A robot's camera head has a housing split down its middle; this is the right half, seen from the front. Datum: where pan and tilt axes cross; x runs outward along the tilt axis.

- Seam at x = 0.5.
- Side: a 25 × 37 × 7 bearing behind a 30 × 37 × 4 seal. Pods turn beyond x = 87; from 33 to 88 off the tilt axis, where the tie screws' heads stand out, only beyond x = 93. A 4 × 12 mm stop pin, 25 below the axis, stands out 4.5 into a groove in the pod's hub and takes 320 N.
- Two tie bars end at x = 76: one 76 forward and 10 up, one 25 back and 46 up; M5.
- Foot: a turret flange, radius 64 to 71, 116 below the axis. Its flat at x = 58 has M5 threads at ±10 and 4 mm dowels at ±20, standing out 5, all 106 below.
- Gears and motors end at x = 70 and stay within 65 of the tilt axis or 64 of the pan axis. A pipe passes 87 above the datum.

IP65, heat; 40 a year.

A round housing with inner pads would be mostly chips if milled from a block, and 40 a year will not pay for a die. Sand-cast A356 needs only a pattern. Walls are 5 mm with 1.5° of draft, and everything opens toward the seam.

The barrel's radius is 75, 12 mm under the pipe. A bulge reaches 105 mm forward and holds the front tie. The neck, radius 71, stands on the turret's flange.

Metal is thick only where something is fastened. A 15 mm boss carries the bearing and seal in one 37 mm seat, 12 deep, with the stop pin's hole beside it. Pads at x = 76 meet the ties, and one at x = 58 meets the turret. Dowel holes there are blind, so they do not leak. The four M5 screw holes do go through, and bare screw heads would let a jet of water in, which IP65 forbids. So each screw is put in with liquid gasket under its head, and with fresh gasket whenever it has been out.

Seam, neck, side and the three pads are milled after casting, and the turret's screws get 11 mm spot faces on the curved neck.

The part in build123d (millimetres):

```python
"""Right head shell."""

from math import hypot, radians, tan
from build123d import *

DOWEL_D = 4
SHORT_DOWEL = 12
NECK_R, NECK_END, SHELL_R, SHELL_HALF, SHELL_WALL, DRAFT = 71, -116, 75, 86, 5, 1.5
BULGE_FRONT, BULGE_HALF, BULGE_R = -105, 42, 22
TILT_BEARING = (25, 37, 7)
TILT_SEAT = 12
SEAM = 1
TILT_STOP_R = 25
STOP_DEPTH = 4.5
TILT_PIN = 12
TURRET_FLAT = 58
TURRET_SCREWS = (-10, 10)
TURRET_SCREW_Z = -106
TURRET_DOWELS, DOWEL_GRIP = (-20, 20), 7
TIES, TIE_HALF = ((-76, 10), (25, 46)), 76
CLEAR = {3: 3.4, 4: 4.5, 5: 5.5, 6: 6.6, 8: 9, 10: 11, 12: 13, 16: 17}
PRESS = 0.02
UP, DOWN = (Align.CENTER, Align.CENTER, Align.MIN), (Align.CENTER, Align.CENTER, Align.MAX)
X = Vector(1, 0, 0)
Z = Vector(0, 0, 1)


def at(origin, z=Z, x=None):
    return Location(Plane(Vector(origin), x_dir=x, z_dir=z))


def section(*points):
    """Half section of a turned piece from (r, z) corners; a third number chamfers that corner."""
    path = []
    for k, point in enumerate(points):
        here = Vector(point[:2])
        beside = (Vector(points[k - 1][:2]), Vector(points[(k + 1) % len(points)][:2]))
        path += [here + (other - here).normalized() * point[2] for other in beside] if len(point) > 2 else [here]
    with BuildSketch(Plane.XZ) as sketch:
        Polygon(*path, align=None)
    return sketch.sketch


def blind_hole(d, depth):
    """A plain hole that ends in the drill's point."""
    profile = section((0, 0), (d / 2, 0), (d / 2, -depth), (0, -depth - 0.3 * d))
    add(Solid.revolve(profile.face(), 360, Axis.Z), mode=Mode.SUBTRACT)


SHELL_HOLE, SPOT_D, SPOT_FACE = 33, 11, NECK_R - 4


def shell_profile(inset):
    with BuildSketch() as profile:
        Circle(SHELL_R - inset)
        with Locations((BULGE_FRONT / 2, 0)):
            RectangleRounded(-BULGE_FRONT - 2 * inset, 2 * (BULGE_HALF - inset), BULGE_R - inset)
        fillet([v for v in profile.vertices() if abs(abs(v.Y) - BULGE_HALF + inset) < 0.01 and abs(hypot(v.X, v.Y) - SHELL_R + inset) < 0.01], 8 + inset)
    return profile.sketch


def shell_body(inset, height):
    """The half shell's barrel, front bulge and neck, drawn along x and so much smaller all round."""
    with BuildPart() as body:
        extrude(Plane.YZ * shell_profile(inset), height, taper=DRAFT)
        fillet(body.edges().group_by(Axis.X)[-1], 11 - inset)
        Cylinder(NECK_R - inset, -NECK_END + 10, align=DOWN)
        split(bisect_by=Plane.YZ)
        if not inset:
            on_neck = lambda p: abs(hypot(p.X, p.Y) - NECK_R) < 0.01
            fillet([e for e in body.edges() if e.geom_type not in (GeomType.LINE, GeomType.CIRCLE) and on_neck(e @ 0.1) and on_neck(e @ 0.9)], 3)
    return body.part


def shell_room(stock=0):
    """The shell's core, less the boss of the bearing and the pads of the ties and the turret."""
    with BuildPart() as room:
        add(shell_body(SHELL_WALL, SHELL_HALF - SHELL_WALL))
        with BuildSketch(Plane.YZ.offset(SHELL_HALF - TILT_SEAT - 3)):
            Circle(29)
        extrude(amount=20, taper=-3, mode=Mode.SUBTRACT)
        fillet([e for e in room.edges().group_by(Axis.X)[-1].filter_by(GeomType.CIRCLE) if e.is_closed], 3)
        with BuildSketch(Plane.YZ.offset(TIE_HALF - stock)):
            with Locations(*TIES):
                Circle(7)
        extrude(amount=10, taper=-3, mode=Mode.SUBTRACT)
        with BuildSketch(Plane.YZ.offset(TURRET_FLAT - stock)):
            with Locations((0, TURRET_SCREW_Z)):
                SlotOverall(2 * TURRET_DOWELS[1] + 13, 13)
        extrude(amount=12, taper=-3, mode=Mode.SUBTRACT)
    return room.part


def shell_outside(stock=0):
    """With stock, the neck ends as it is cast: longer, and with draft."""
    with BuildPart() as shell:
        add(shell_body(0, SHELL_HALF + 1.5))
        split(bisect_by=Plane((0, 0, NECK_END - stock), z_dir=(-tan(radians(DRAFT)) if stock else 0, 0, 1)))
    return shell.part


with BuildPart() as shell:
    add(shell_outside())
    add(shell_room(), mode=Mode.SUBTRACT)
    split(bisect_by=Plane.YZ.offset(SHELL_HALF), keep=Keep.BOTTOM)
    split(bisect_by=Plane.YZ.offset(SEAM / 2))
    with Locations(at((SHELL_HALF, 0, 0), X)):
        Hole((TILT_BEARING[1] - PRESS / 2) / 2, TILT_SEAT)
        Hole(SHELL_HOLE / 2, 20)
    with Locations(at((SHELL_HALF, 0, -TILT_STOP_R), X)):
        Hole((DOWEL_D - PRESS) / 2, TILT_PIN - STOP_DEPTH)
    # The ties' and the turret's screws get liquid gasket under their heads, since their holes go through
    with Locations(*[at((SHELL_HALF, *p), X) for p in TIES]):
        Hole(CLEAR[5] / 2, 12)
    with Locations(*[at((SPOT_FACE, y, TURRET_SCREW_Z), X) for y in TURRET_SCREWS]):
        Hole(CLEAR[5] / 2, 12)
        Cylinder(SPOT_D / 2, 10, align=UP, mode=Mode.SUBTRACT)
    with Locations(*[at((TURRET_FLAT, y, TURRET_SCREW_Z), -X) for y in TURRET_DOWELS]):
        blind_hole(DOWEL_D + PRESS, SHORT_DOWEL - DOWEL_GRIP + 1)

result = shell.part
```
